Six M3 cap screws hold the thin steel cup of a strain wave gear to a robot's elbow. Something must spread their heads' pressure over the cup's boss. Datum: the boss's inner face, z positive toward the motor.
- Boss: 27.2 mm outside, bore 11, standing 2.8 above the flexing floor of the cup.
- Screws: on a 19 mm circle, evenly spaced; heads 5.5 across and 3 high, shanks 16 long. They must still reach at least 5 mm into threads that begin at z = −8.8.
- The motor's end screw turns above, from z = 9.4 up.
- Peak torque through the joint: 34 N m, reversing.
- It runs in grease.
- 1,500 a year.

One ring under all six heads bridges the gaps between them and can't turn, so it presses the boss more evenly than six loose washers. It is flat, so I laser cut it from 1.5 mm S235 and blacken it; no tool is needed.

The outside is 27.7 mm, which covers the whole boss. The 0.25 that stands over is harmless, as the flexing floor lies 2.8 lower. The bore is 8. Six 3.4 mm holes on the 19 mm circle leave about 2.6 mm of metal outside and 3.8 inside, so each head has full support.

Thickness is a balance. At 1.5 the 16 mm screws still reach 5.7 into their threads. The heads end at z = 4.5, which leaves 4.9 to the motor's end screw.

The model, in build123d:

```python
"""Elbow cup washer."""

import math
from dataclasses import dataclass
from build123d import *

CLEAR = {2.5: 2.9, 3: 3.4, 4: 4.5, 5: 5.5, 8: 9}
UP = (0, 0, 1)
ON_TOP = (Align.CENTER, Align.CENTER, Align.MIN)


def ring(pcd, count, start=0, at=(0, 0)):
    """Places on a bolt circle; count may be a list of angles."""
    angles = [start + 360 * k / count for k in range(count)] if isinstance(count, int) else count
    return [(at[0] + pcd / 2 * math.cos(math.radians(a)), at[1] + pcd / 2 * math.sin(math.radians(a))) for a in angles]


@dataclass(frozen=True)
class Bearing:
    bore: float
    od: float
    width: float
    inner: float  # outside of the inner ring, or the rollers' circle


B688 = Bearing(8, 16, 5, 10.6)
B698 = Bearing(8, 19, 6, 11.5)


@dataclass(frozen=True)
class Connector:
    """A socket on the side of a motor."""
    high: float
    wide: float
    angle: float
    stub: float


BELL_SPIGOT = 7
BELL_COLLAR = 8
RESOLVER_LONG = 7
LID_T = 0.8
POWER_SOCKET, RESOLVER_SOCKET = Connector(5, 13, -13, 2.6), Connector(4.5, 8, 20, 3)  # one row of four pins at 3 mm, on the housing; two rows of four at 1.5, on the bell
SOCKET_STUB = 4


@dataclass(frozen=True)
class Motor:
    od: float
    stator: float
    stator_bore: float
    stack: float
    end_turns: float
    rotor_bore: float
    bearing: Bearing
    front_bearing: Bearing
    pilot: float
    flange: float
    flats: float
    pcd: float
    angles: tuple

    @property
    def front(self):  # inner face of the front bearing
        return self.bearing.width - 1

    @property
    def stack_z(self):
        return self.front + 1 + self.end_turns

    @property
    def bell_z(self):
        return self.stack_z + self.stack + self.end_turns + 1

    @property
    def joint_z(self):  # where housing and bell meet
        return self.bell_z + BELL_SPIGOT + self.bearing.width - 5

    @property
    def length(self):
        return self.joint_z + BELL_COLLAR

    @property
    def resolver_z(self):
        return self.length - LID_T - RESOLVER_LONG

    @property
    def sockets(self):  # with their heights: at the rear end turns, and at the resolver
        return {POWER_SOCKET: self.bell_z - SOCKET_STUB / 2 - 0.2, RESOLVER_SOCKET: self.length - BELL_COLLAR / 2}


EVERY_30 = tuple(range(15, 360, 30))
MOTOR_100 = Motor(38, 35, 19, 25, 3.5, 10, B688, B698, 35, 49.8, 38.4, 44, (45, 135, 225, 315))
CLAMP_SUNK = 2
CUP_WASHER_T = 1.5
RETAINER_T = 5.8
SHIM, CLAMP_NIP = 0.15, 0.03  # friction shims carry the torque across the clamp ring, and from the elbow's flange into its link; the hub is faced to suit its bearing


@dataclass(frozen=True)
class Gear:
    size: int
    od: float  # circular spline: outside, width, bolt circle, angles of its screws
    wide: float
    pcd: float
    screws: tuple
    teeth_d: float
    cup_z: float  # flexspline: output face, boss, bore, bolt circle, screws
    boss: float
    boss_bore: float
    cup_pcd: float
    cup_screws: int
    hub: float  # wave generator: hub, which looks into the cup, its end, bore
    hub_z: float
    shaft: float
    adapter_t: float
    o_ring: tuple
    input_seal: tuple  # bore, outside, width
    bearing: Bearing
    clamp_t: float
    body: float  # housing: outside, neck (diameter, from), flange (diameter, lower and upper face), its screws
    neck: tuple
    flange: tuple
    mount: tuple
    output: float  # output flange: diameter, thickness, pilot, bolt circle, screws, thread depth
    output_t: float
    output_pilot: float
    output_pcd: float
    output_screws: int
    output_thread: float
    seal: tuple
    motor: Motor

    @property
    def clamp_z(self):  # upper face of the crossed roller bearing
        return self.cup_z - self.clamp_t

    @property
    def bearing_z(self):  # and its lower face
        return self.clamp_z - self.bearing.width

    @property
    def output_z(self):
        return self.bearing_z - self.output_t

    @property
    def retainer_z(self):
        return self.bearing_z - RETAINER_T

    @property
    def retainer(self):  # its thread
        return self.bearing.od + 2

    @property
    def stub_z(self):  # end of the output flange's hub
        return self.clamp_z - CLAMP_SUNK - SHIM - CLAMP_NIP

    @property
    def generator_z(self):  # upper face of the wave generator
        return self.wide - 0.3

    @property
    def motor_z(self):
        return self.wide + self.adapter_t

    @property
    def boss_z(self):  # inner face of the cup's boss
        return self.cup_z + round(0.084 * self.teeth_d, 1)

    @property
    def dowel(self):
        return ring(self.output_pcd, 1, 180 / self.output_screws)


ELBOW = Gear(size=17, od=60, wide=6.5, pcd=54, screws=tuple(a for a in EVERY_30 if a not in MOTOR_100.angles), teeth_d=43.18, cup_z=-21.4, boss=27.2, boss_bore=11, cup_pcd=19, cup_screws=6,
             hub=18.8, hub_z=-4.6, shaft=6, adapter_t=8, o_ring=(45, 1), input_seal=(8, 15, 3), bearing=Bearing(30, 55, 10, 42.1), clamp_t=3,
             body=61, neck=(63, -4.5), flange=(76, 12.5, 15.5), mount=(69.5, 12, 3),
             output=40, output_t=6.5, output_pilot=12, output_pcd=24, output_screws=6, output_thread=6, seal=(40, 47, 4), motor=MOTOR_100)


def drill(*sets):
    """Cuts sets of holes into the part that is being built."""
    for h in sets:
        with Locations(*[Plane(at, z_dir=h.along).location for at in h.spots]):
            Cylinder(h.d / 2, h.depth, align=ON_TOP, mode=Mode.SUBTRACT)
            if h.kind == "tap" and not h.through:
                Cylinder(h.core / 2, h.core_depth, align=ON_TOP, mode=Mode.SUBTRACT)
            if h.kind == "sink":
                Cone(h.d, h.d / 2, h.d / 2, align=ON_TOP, mode=Mode.SUBTRACT)
            if h.mouth:
                Cone(h.d / 2 + h.mouth, h.d / 2, h.mouth, align=ON_TOP, mode=Mode.SUBTRACT)


def discs(spots, d):
    with BuildSketch() as plan:
        with Locations(*spots):
            Circle(d / 2)
    return plan.sketch


def cup_screws(g):
    return ring(g.cup_pcd, g.cup_screws, 180 / g.cup_screws)


def cup_washer_plan(g):
    with BuildSketch() as plan:
        Circle(g.boss / 2 + 0.25)
        Circle(g.boss_bore / 2 - 1.5, mode=Mode.SUBTRACT)
        add(discs(cup_screws(g), CLEAR[3]), mode=Mode.SUBTRACT)
    return plan.sketch


plan = cup_washer_plan(ELBOW)
thickness = CUP_WASHER_T
holes = ()

with BuildPart() as body:
    extrude(plan, thickness, dir=UP)
    drill(*holes)

result = body.part
```
